The user reads a robot's state from three 3 mm lamps under a dark window, which must also let an infrared receiver see the remote. Measured from the inner end wall of the bay in which it lies, along its floor, the recess is 1 mm deep, 31.8 mm wide at 3.6 mm, about 51 wide at 41 mm and closed by an arc that peaks at 46.4, with the widths taken to sharp corners, which are then rounded to 2.4 mm; a ledge 2.9 mm wide runs round a through opening. The window also carries the lamps' circuit board, 16 x 29 x 1.2 mm, whose face lies 5.7 mm below the ledge, with 2.4 mm holes at 37.7 mm and 10.5 mm to each side of the middle. The lamps stand at 29 mm, 11 mm apart across, and end 1.5 mm above the ledge. Rain and detergent reach it; 60,000 a year.

Polycarbonate comes in dark grades that hide a board and still pass infrared, and it is tough enough for screws to form their own thread. So one moulding serves as window and board carrier.

The pane is 1.2 mm thick. It lies on the ledge with 0.4 mm of room all round, and stands 0.2 mm above the bay's floor. Glue on the ledge keeps water out at the edge. The gaps round the lamps are 0.1 mm wide at the pane's underside and, since the lamps' domes begin inside the pane, 0.5 mm at its face. Left open, they would let water and detergent through to the board and to the bosses, where detergent can crack polycarbonate that the screws keep under stress. So each gap is filled from the face with neutral-cure silicone of the alkoxy type once the board is screwed on, and wiped flush to leave the lamps' tips clear. The filled gaps are still to be tested. The oxime type, also sold as neutral, can itself crack polycarbonate under stress.

Three holes of 3.2 mm let the lamps through. Their tips end 0.3 mm above the pane, so they can be seen from the side.

Two bosses, 4.6 mm across at the pane, reach down the 5.7 mm to the board. Their cored holes, 1.8 mm at the mouth, take 2.2 mm thread-forming screws and go 0.1 mm into the pane, which keeps the thick spot under the visible face small. All of it leaves the mould in one straight pull.

CAD program (CadQuery, mm):

```python
"""Light window."""

import math
import cadquery as cq

DRAFT = 1
WINDOW_FROM, WINDOW_TO, WINDOW_TIP = 4, 41, 46  # along the bay's floor: inner edge, outer corners, crest of the arc
WINDOW_HALVES, WINDOW_CORNER, WINDOW_T = (15.6, 25), 2, 1.2
LAMP_AT, LAMP_PITCH, LAMP_D = 29, 11, 3
SMALL_PILOT = 1.75
SMALL_BOSS = 4.6
LIGHT_GAP = 5.7
LIGHT_SCREWS = [(4.2, 10.5), (4.2, -10.5)]
LAMP_X = -4.5


def tan(angle):
    return math.tan(math.radians(angle))


def post(x, y, d, start, end, draft=DRAFT):
    """A boss or a cored hole along Z: d across at the level start, narrowing toward the level end."""
    length = abs(end - start)
    return cq.Solid.makeCone(
        d / 2, d / 2 - length * tan(draft), length, cq.Vector(x, y, start), cq.Vector(0, 0, end - start)
    )


def pilot(x, y, mouth, floor, d):
    """The cored hole of a thread-forming screw."""
    return post(x, y, d + 0.05, mouth, floor, DRAFT / 2)


inner, outer = WINDOW_HALVES
place = LAMP_AT - LAMP_X

# The light window on the floor of the upper bay
window = (
    cq.Workplane("XY")
    .moveTo(WINDOW_TO, -outer)
    .lineTo(WINDOW_FROM, -inner)
    .lineTo(WINDOW_FROM, inner)
    .lineTo(WINDOW_TO, outer)
    .threePointArc((WINDOW_TIP, 0), (WINDOW_TO, -outer))
    .close()
    .extrude(WINDOW_T)
    .edges("|Z")
    .fillet(WINDOW_CORNER)
)

for x, y in LIGHT_SCREWS:
    window = window.union(cq.Workplane(obj=post(place + x, y, SMALL_BOSS, 0, -LIGHT_GAP)))
for x, y in LIGHT_SCREWS:
    window = window.cut(cq.Workplane(obj=pilot(place + x, y, -LIGHT_GAP, 0.1, SMALL_PILOT)))

lamp_holes = (
    cq.Workplane("XY", origin=(LAMP_AT, 0, 0))
    .rarray(1, LAMP_PITCH, 1, 3)
    .circle((LAMP_D + 0.2) / 2)  # the gap round each lamp is filled with alkoxy silicone
    .extrude(WINDOW_T)
)

result = window.cut(lamp_holes)
```
